- A small air cylinder tips a sensor hoop. This rod is the hinge pin at either end of the cylinder, so one design serves both places.
- Measure along the rod from the middle between its two supports.
- Supports: aluminium bars with 6 mm bores, from 49 to 57 on each side.
- Cylinder eye: 6 mm bore, 12 wide, its middle at +36. It turns a few degrees on the rod.
- The eye must not wander sideways, nor the rod out of its bars, by more than 0.3.
- Load: 120 N across the rod at the eye, either way, at every pod opening.
- Clean air, no oil. It must come apart for service without a press.
- 800 a year.

An eye that turns dry on the rod asks for a hard, smooth surface, so the rod is 440C: turned, hardened and ground to 5.96 for a sliding fit in the 6 mm bores.

Spring clips hold everything and come off by hand tool. Four grooves, 0.75 wide and 5 mm at the bottom, take 0.7 mm clips. Two lie just outside the bars and two beside the eye. In each pair the groove on the minus side is 0.05 off the face it guards, and the other 0.1. With the clips pushed outward in their grooves, that leaves the eye 0.25 of play along the rod, and the rod 0.25 in its bars, both within the 0.3 allowed. At 120 long the rod leaves about 2 mm beyond the outer grooves.

The eye sits off centre, so the inner groove nearest the middle is the weakest section. With supports taken at ±53, the far one carries 19 N, 83 mm away. That makes 1600 N mm on a 5 mm section, or 130 MPa, which is low for hardened steel even with the groove's notch. The ends are chamfered 0.4 for threading through the bores.

The model, in FreeCAD:

```python
"""Cross rod."""

import FreeCAD as App
import Part
from FreeCAD import Vector

HUB_W = 78
SHIM_T = 1
CHEEK_T = 8
CHEEK_X = HUB_W / 2 + SHIM_T
LEVER_X = CHEEK_X + CHEEK_T + SHIM_T
SIDE_PLAY = 0.1
PIN_PLAY = 0.04
PIN_L = 120
ROD_CLIP = 5
BAR_W = 8
KNUCKLE_X = 36
CROSS_ROD_D = 6
KNUCKLE_W = 12
CLIPS = {5: (11, 0.7), 8: (16, 1)}  # by groove: outside, thickness
SLIP = 0.05


def span(size):
    """From and to: a single size lies about zero."""
    return sorted(size) if isinstance(size, tuple) else (-size / 2, size / 2)


def disc(d, z):
    """A cylinder along z."""
    start, end = span(z)
    return Part.makeCylinder(d / 2, end - start, Vector(0, 0, start))


def clip_starts(groove, middle, width):
    """Where the two clips begin that shut in so much of a pin."""
    return [middle - width / 2 - SIDE_PLAY - CLIPS[groove][1], middle + width / 2 + SIDE_PLAY]


ROD_GROOVES = sorted(clip_starts(ROD_CLIP, 0, 2 * (LEVER_X + BAR_W)) + clip_starts(ROD_CLIP, KNUCKLE_X, KNUCKLE_W))


def clip_grooves(groove, starts):
    """From and to, along a pin, of the grooves for DIN 6799 clips."""
    return [(start, start + CLIPS[groove][1] + SLIP) for start in starts]


d = CROSS_ROD_D
groove = ROD_CLIP
starts = ROD_GROOVES

pin = disc(d - PIN_PLAY, PIN_L)
pin = pin.makeChamfer(0.4, [e for e in pin.Edges if isinstance(e.Curve, Part.Circle)])
for z in clip_grooves(groove, starts):
    pin = pin.cut(disc(d, z).cut(disc(groove, z)))

result = pin
Part.show(result)
```
